Robot forearm: it carries the wrist and its two motors. Datum: centre of the root face, x forward.

- Root: a hub with a 96 mm spigot, 6 mm high. Eight M6 and a 6 mm dowel on a 148 mm circle, the screws 14° either side of the four main directions, the dowel at 45°. To set the roll axis to zero, a 6 mm pin passes through the root 78 mm below the axis.
- Wrist axis: crosswise at x = 585. The wrist is 88 mm wide and sweeps 80 mm behind its axis over its working bend.
- Left: reducer, body 86 mm, flange 107 mm across and seated 56 mm from the middle, ten M4 on 97 mm.
- Right: bearing 78 x 10 mm, 49 to 59 mm out. To set the wrist to zero, an 8 mm key lies in a notch in this prong's tip.
- Motors, crosswise: 80 mm square at x = 310 from the left, 60 mm at x = 404 from the right. Plates on side faces at ±61 mm, M4 at 104 x 44 and 80 x 26 mm. Sockets emerge opposite.
- Covers over both side faces, each on ten M4: five along either edge, 66 mm apart from x = 292. They stand 53.5 mm above and below the axis on the left, and 47.5 mm falling to 40.3 mm on the right. A lead clip on the left: M4 at x = 443, 28 mm above the axis.
- Three leads enter on the axis. One, 12 mm, exits 47 mm below it toward the wrist.

Load: 25 kg at x = 910. IP54. 300 yearly.

Every joint behind the forearm carries it, so it is cast in aluminium A356. At 300 a year that means sand casting round two cores, then milling on both sides and at the root.

It is one hollow body with 5.5 mm walls. Beside the motors its sides are 14 mm thick, to take the threads for plates and covers. A round neck, 88 mm across, gives the leads room and widens into a box for the motors. At the neck, 120 mm from the root, the payload bends it with 245 N x 0.79 m = 194 Nm. The section's 27,700 mm³ turns that into 7 MPa.

The fork is 92 mm wide, so the wrist clears it by 2 mm a side. Its throat lies 120 mm behind the wrist axis, which leaves space for the lead that comes out there through an 18 mm hole.

Each motor has a window on its own side and a second one opposite for its socket.

The root flange is 168 mm across and 14 mm thick. Its screws stand 72 mm out, while the body ends at 63 mm, so a straight driver reaches them.

The part in CadQuery (millimetres):

```python
"""Forearm. Here x counts from the elbow's axis U, 210 mm behind the root face. R rolls the forearm, B bends the wrist and T twists the tool."""

import math
import cadquery as cq

FOREARM = 795  # axis U to the wrist centre
NOTCH = 8
LEAD_D = 12
BARREL_FRONT = 162
HUB_T, ROOT_D, ROOT_T, ROOT_PCD, ROOT_SPIGOT, ROOT_COLLAR = 20, 168, 14, 148, 96, 58
ROOT_ANGLES = [a + b for a in (0, 90, 180, 270) for b in (-14, 14)]  # here a straight driver passes the whole forearm
ROOT_WASHER = (6.4, 17, 3)  # DIN 7349: a screw's 15.5 kN press the casting with 80 MPa
R_ZERO, ROOT_PIN = 78, 6  # at zero a pin goes through root and hub into the elbow, at this radius
FORK, SIDE, THROAT, THROAT_WALL, FOREARM_WALL = 46, 61, 675, 20, 5.5  # half the fork's gap, and the faces for the covers
FOREARM_ROWS = [(218, -54, 54, -54, 54, 2, 0), (270, -48, 48, -48, 48, 2, 0), (330, -44, 44, -44, 44, 2, 0), (375, -45, 45, -46, 45, 2.4, 0),
                (420, -54, 54, -55, 54, 4, 0), (480, -63, 63, -59, 59, 6, 0), (560, -63, 63, -59, 59, 6, 0), (630, -63, 63, -59, 59, 6, 0),
                (700, -63, 63, -59, 59, 6, 0)]
BELT_PITCH = 5
BELTS = {1: (150, 40, 40), -1: (100, 25, 30)}  # B on the left and T on the right: teeth of the belt, of the motor's pulley and of the other
PRONG_TAIL, PRONG_BACK = {1: 61, -1: 55}, 18  # radius round motor B, and how far behind the motor its centre lies
PRONG_R = {1: 61, -1: 47}  # the first is enlarged to take the flange of a stock reducer
SIDE_SCREW_X = range(502, 767, 66)
MOTOR_SLOT = {1: (52, 22), -1: (40, 13)}
MOTOR_WINDOW = {1: (86, 83), -1: (66, 66)}
LEAD_Z = -47  # where the tool lead leaves the forearm, in the fork's throat
CLIP_X = 653
CLIP_Z = 40
CLIP_TAB = 12
B_OUT = 36
SEAT_D = 60
SEAT_LIP = 1.4
SEAT_FLOAT = 0.6  # reducer B alone locates the wrist: the far bearing slides on its seat, this far short of the lip
DRAFT, ROOF, STOCK = 2, 1.1, 3  # degrees on walls, and on wide faces; machining stock
TIGHT = 0.02  # a bearing's seat is this much under its outer ring, N7

# Reducers with their own output bearings. Heights count from the output face toward the input.
R_RV = {"flange": (16, 28)}  # cycloidal reducer, hollow two-stage unit, 27 to 1
B_HD = {"flange_d": 107, "flange": (20, 30), "pcd": 97, "n": 10, "m": 4, "body": 86}  # strain wave reducer, high-torque unit 25 with input shaft, 80 to 1
X, Y = cq.Vector(1, 0, 0), cq.Vector(0, 1, 0)
PITCH = {3: 0.5, 4: 0.7, 5: 0.8, 6: 1, 8: 1.25, 10: 1.5, 12: 1.75, 16: 2}
CORE = {3: 2.5, 4: 3.3, 5: 4.2, 6: 5, 8: 6.8, 10: 8.5, 12: 10.2, 16: 14}
CLEAR = {3: 3.4, 4: 4.5, 5: 5.5, 6: 6.6, 8: 9, 10: 11, 12: 13.5, 16: 17.5}


def sin(degrees):
    return math.sin(math.radians(degrees))


def cos(degrees):
    return math.cos(math.radians(degrees))


def tan(degrees):
    return math.tan(math.radians(degrees))


def both(size):
    return (-size, size)


def side_face(side, x=0, y=SIDE):
    """A workplane along a side, with X and Z as its axes; side * depth leads into the forearm."""
    return cq.Workplane("XZ", origin=(x, side * y, 0))


def root_face(x=0):
    """A workplane across the forearm, so far in front of the root face."""
    return cq.Workplane("YZ", origin=(ROOT + x, 0, 0))


def spun(profile, at, way):
    """A solid of revolution from (radius, height) corners."""
    u = Y if way.x else X
    return cq.Workplane(cq.Plane(at, u, u.cross(way))).polyline(profile).close().revolve(360, (0, 0), (0, 1))


def hull(circles, y):
    """A wire wrapped round circles (x, z, radius), which are listed anticlockwise."""
    touches = []
    for (u0, v0, r0), (u1, v1, r1) in zip(circles, circles[1:] + circles[:1]):
        angle = math.atan2(v1 - v0, u1 - u0) - math.acos((r0 - r1) / math.hypot(u1 - u0, v1 - v0))
        touches.append((angle, (u0 + r0 * math.cos(angle), v0 + r0 * math.sin(angle)), (u1 + r1 * math.cos(angle), v1 + r1 * math.sin(angle))))
    outline = cq.Workplane("XZ", origin=(0, y, 0)).moveTo(*touches[-1][2])
    for (a0, _, _), (a1, end, onward), (u, v, r) in zip(touches[-1:] + touches[:-1], touches, circles):
        middle = a0 + (a1 - a0) % math.tau / 2
        outline = outline.threePointArc((u + r * math.cos(middle), v + r * math.sin(middle)), end).lineTo(*onward)
    return outline.close().val()


def drafted(circles, y, side, length, draft=DRAFT):
    """The hull of circles, drawn from y toward a side with draft."""
    shrink = length * tan(draft)
    ends = [hull(circles, y), hull([(a, b, r - shrink) for a, b, r in circles], y + side * length)]
    return cq.Workplane(obj=cq.Solid.makeLoft(ends, True))


def corners(w, h, r, u=0, v=0):
    """The corner circles of a rounded rectangle."""
    return [(u + a * (w / 2 - r), v + b * (h / 2 - r), r) for a, b in ((1, -1), (1, 1), (-1, 1), (-1, -1))]


def section(x, y0, y1, z0, z1, n, mid, slope):
    """The outline across X at x, a superellipse of fullness n whose halves lean in from the parting at mid."""
    y, half, edges = (y0 + y1) / 2, (y1 - y0) / 2, []
    for high in (z1 - mid, z0 - mid):
        lean = min(slope * abs(high), 0.6 * half)
        turns = [k * math.pi / 400 for k in range(401)]
        rise = [abs(math.sin(t)) ** (2 / n) if 0 < k < 400 else 0 for k, t in enumerate(turns)]
        fine = [cq.Vector(x, y + (half - lean * r) * math.copysign(abs(math.cos(t)) ** (2 / n), math.cos(t)), mid + high * r) for t, r in zip(turns, rise)]
        run = [0]
        for a, b in zip(fine, fine[1:]):
            run.append(run[-1] + (b - a).Length)
        points = [fine[0]]
        for k in range(1, 12):
            s = run[-1] * k / 12
            i = sum(d <= s for d in run) - 1
            points.append(fine[i] + (fine[i + 1] - fine[i]) * ((s - run[i]) / (run[i + 1] - run[i])))
        points.append(fine[-1])
        ways = [cq.Vector(0, -lean, way * high).normalized() * (run[-1] / 12) for way in (1, -1)]
        edges.append(cq.Edge.makeSpline(points, tangents=ways, parameters=list(range(13)), scale=False))
    return cq.Wire.assembleEdges(edges)


def even(rows):
    """Rows at even steps, on curves that pass through the given ones and never overshoot them."""
    steps = [math.hypot(b[0] - a[0], max(abs(v - u) for u, v in zip(a[1:5], b[1:5]))) for a, b in zip(rows, rows[1:])]
    rates = [[(v - u) / h for u, v in zip(a, b)] for a, b, h in zip(rows, rows[1:], steps)]
    slopes = [rates[0], *([2 * p * q / (p + q) if p * q > 0 else 0 for p, q in zip(a, b)] for a, b in zip(rates, rates[1:])), rates[-1]]
    out, count = [], min(max(round(sum(steps) / 20), 16), 32)
    for i in range(count):
        s, k = i * sum(steps) / (count - 1), 0
        while k < len(steps) - 1 and s > steps[k]:
            s, k = s - steps[k], k + 1
        t, h = s / steps[k], steps[k]
        out.append([(1 + 2 * t) * (1 - t) ** 2 * a + t * (1 - t) ** 2 * h * p + t * t * (3 - 2 * t) * b + t * t * (t - 1) * h * q
                    for a, b, p, q in zip(rows[k], rows[k + 1], slopes[k], slopes[k + 1])])
    return out


def body(rows):
    """A smooth solid along X through rows (x, y0, y1, z0, z1, n, mid), turned so that its draft lies along Y."""
    loft = cq.Solid.makeLoft([section(*row, tan(DRAFT)) for row in even(rows)])
    return cq.Workplane(obj=loft).rotate((0, 0, 0), (1, 0, 0), -90)


def recess(at, way, d, depth, lead=0):
    """A round pocket or bore below at. lead: the chamfer at its mouth."""
    r = d / 2
    mouth = [(r, -lead), (r + lead, 0)] if lead else [(r, 0)]
    return spun([(0, -depth), (r, -depth), *mouth, (0, 0)], at, way)


def taps(side, points, m, depth):
    """Tapped holes in a side, drilled three pitches deeper."""
    threads = side_face(side).pushPoints(points).circle(m / 2).extrude(side * depth)
    cores = side_face(side).pushPoints(points).circle(CORE[m] / 2).extrude(side * (depth + 3 * PITCH[m]))
    return threads.union(cores)


R_OUT = BARREL_FRONT + R_RV["flange"][1]


def belt_centres(belt, first, second):
    r1, r2, centres = first * BELT_PITCH / math.tau, second * BELT_PITCH / math.tau, belt * BELT_PITCH / 2
    for _ in range(6):
        a = math.asin((r1 - r2) / centres)
        centres = (belt * BELT_PITCH - r1 * (math.pi + 2 * a) - r2 * (math.pi - 2 * a)) / 2 / math.cos(a)
    return centres


ROOT = R_OUT + HUB_T
MOTOR_X = {side: FOREARM - belt_centres(*BELTS[side]) for side in BELTS}  # motors B and T


def prong(side, less=0):
    return [(MOTOR_X[1] - PRONG_BACK, 0, PRONG_TAIL[side] - less), (FOREARM, 0, PRONG_R[side] - less)]


def side_screws(side):
    """Along both edges of a side cover."""
    (x0, _, r0), (x1, _, r1) = prong(side, 7.5)
    return [(x, up * round(r0 + (r1 - r0) * (x - x0) / (x1 - x0), 1)) for x in SIDE_SCREW_X for up in (-1, 1)]


def plate_screws(side):
    u, v = MOTOR_SLOT[side]
    return [(MOTOR_X[side] + a, b) for a in both(u) for b in both(v)]


FAR_WINDOWS = {1: corners(106, 82, 30, MOTOR_X[1] - 11), -1: corners(62, 76, 20, MOTOR_X[-1], 8.5)}  # each motor's socket, and its lead, come out under the other cover


def root_flange():
    """Its end faces fall away from the parting, for draft."""
    r, low, high = ROOT_D / 2, -STOCK, ROOT_T + 2
    ridge = r * tan(ROOF)
    outline = [(low - ridge, 0), (low + ridge, -2 * r), (high - ridge, -2 * r), (high + ridge, 0), (high - ridge, 2 * r), (low + ridge, 2 * r)]
    slab = cq.Workplane("XY", origin=(ROOT, 0, 0)).polyline(outline).close().extrude(2 * r, both=True)
    vice = corners(100, ROOT_D - 1, 5, ROOT)
    flats = drafted(vice, 0, -1, ROOT_D, ROOF).union(drafted(vice, 0, 1, ROOT_D, ROOF))  # two narrow flats for the vice
    return root_face(low - 5).circle(r).extrude(high - low + 10).intersect(slab).intersect(flats)


def forearm_outside():
    """With the fork's gap still full."""
    collar = [(0, 0), (ROOT_COLLAR, 0), (ROOT_COLLAR, ROOT_T + 4), (ROOT_COLLAR - 8, ROOT_T + 18), (0, ROOT_T + 18)]
    outside = body(FOREARM_ROWS).union(root_flange()).union(spun(collar, (ROOT, 0, 0), X))
    for side in (1, -1):
        outside = outside.union(drafted(prong(side, -0.5), side * (FORK - 16), side, SIDE + STOCK - FORK + 16))
    return outside


def fork_gap():
    gap = (
        cq.Workplane("XY", origin=(THROAT, 0, 0))
        .box(220, 2 * FORK, 180, centered=(False, True, True))
        .edges("|Z and <X")
        .fillet(14)
    )
    for side, d in ((1, B_HD["body"]), (-1, PRONG_BEARING[1] - 5)):  # cored bores
        gap = gap.union(side_face(side, FOREARM, 0).circle(d / 2 - STOCK).extrude(-side * (SIDE + 30)))
    return gap


def forearm_room():
    """The side walls are thick where the motor plates are screwed on."""
    rows = [(x, z0 + FOREARM_WALL, z1 - FOREARM_WALL, max(y0 + FOREARM_WALL, -FORK - 1), min(y1 - FOREARM_WALL, FORK + 1), n, mid) for x, z0, z1, y0, y1, n, mid in FOREARM_ROWS]
    mouth = both(ROOT_SPIGOT / 2 - STOCK)
    rows = [(ROOT + ROOT_T + 8, *mouth, *mouth, 2, 0), *rows[1:-1], (THROAT - THROAT_WALL, *rows[-2][1:])]
    room = body(rows).union(root_face(-50).circle(ROOT_SPIGOT / 2 - STOCK - 1).extrude(84))
    for side in (1, -1):
        w, h = MOTOR_WINDOW[side]
        room = room.union(drafted(corners(w - 5, h - 5, 10, MOTOR_X[side]), side * 30, side, 58))
        room = room.union(drafted(FAR_WINDOWS[side], -side * (SIDE + 27), side, 58, 0))
    return room


ROOT_SCREWS = [(ROOT_PCD / 2 * cos(a), ROOT_PCD / 2 * sin(a)) for a in ROOT_ANGLES]
CLIP_SCREW = (CLIP_X, CLIP_Z - CLIP_TAB)
ROOT_DOWEL = (ROOT_PCD / 2 * cos(45), ROOT_PCD / 2 * sin(45))
B_SEAT = B_OUT + B_HD["flange"][0]
PRONG_BEARING = (SEAT_D, 78, 10)  # 6812
PRONG_SEAT = SIDE - SEAT_LIP - SEAT_FLOAT - PRONG_BEARING[2]
COVER_MIDDLE, COVER_SPAN = (MOTOR_X[1] - PRONG_BACK + FOREARM) / 2, (FOREARM - MOTOR_X[1] + PRONG_BACK + 130, 130)

forearm = forearm_outside().cut(fork_gap()).cut(forearm_room())

for side in (1, -1):
    window = cq.Sketch().rect(*MOTOR_WINDOW[side]).vertices().fillet(7)
    forearm = (
        forearm
        .cut(side_face(side, COVER_MIDDLE).rect(*COVER_SPAN).extrude(-side * 5 * STOCK))  # face of the cover
        .cut(side_face(side, MOTOR_X[side]).placeSketch(window).extrude(side * 22))
        .cut(taps(side, side_screws(side), 4, 8.5))
        .cut(taps(side, plate_screws(side), 4, 7.5))
    )

forearm = (
    forearm
    .cut(taps(1, [CLIP_SCREW], 4, 8.5))
    .cut(side_face(-1, FOREARM + PRONG_R[-1] + 5).slot2D(14, NOTCH).extrude(-(SIDE - FORK)))  # zero of B
    .cut(recess((FOREARM, SIDE, 0), Y, B_HD["flange_d"] + 2, SIDE - B_SEAT))
    .cut(recess((FOREARM, B_SEAT, 0), Y, B_HD["body"], B_SEAT - FORK, 0.5))  # seat of reducer B
    .cut(
        side_face(1, FOREARM, B_SEAT)
        .polarArray(B_HD["pcd"] / 2, 180 / B_HD["n"], 360, B_HD["n"])
        .circle(B_HD["m"] / 2)
        .extrude(B_SEAT - FORK)
    )
    .cut(recess((FOREARM, -SIDE, 0), -Y, PRONG_BEARING[1] - TIGHT, SIDE - PRONG_SEAT, 0.5))  # seat of the far bearing, 78 N7 instead of H7
    .cut(recess((FOREARM, -PRONG_SEAT, 0), -Y, PRONG_BEARING[1] - 5, PRONG_SEAT - FORK))
)

forearm = (
    forearm
    .cut(root_face().rect(ROOT_D + 4, ROOT_D + 4).extrude(-5 * STOCK))  # root flange
    .cut(recess((ROOT, 0, 0), -X, ROOT_SPIGOT, 8, 1))
    .cut(root_face(ROOT_T).circle(ROOT_D / 2 + 1).circle((ROOT_PCD - ROOT_WASHER[1] - 1) / 2).extrude(2 * STOCK))
    .cut(root_face().pushPoints(ROOT_SCREWS).circle(CLEAR[6] / 2).extrude(ROOT_T))
    .cut(root_face().pushPoints([ROOT_DOWEL, (0, -R_ZERO)]).circle(ROOT_PIN / 2).extrude(ROOT_T))
    .cut(cq.Workplane("YZ", origin=(THROAT, 0, LEAD_Z)).circle((LEAD_D + 6) / 2).extrude(-(THROAT_WALL + 2)))
)

result = forearm
```
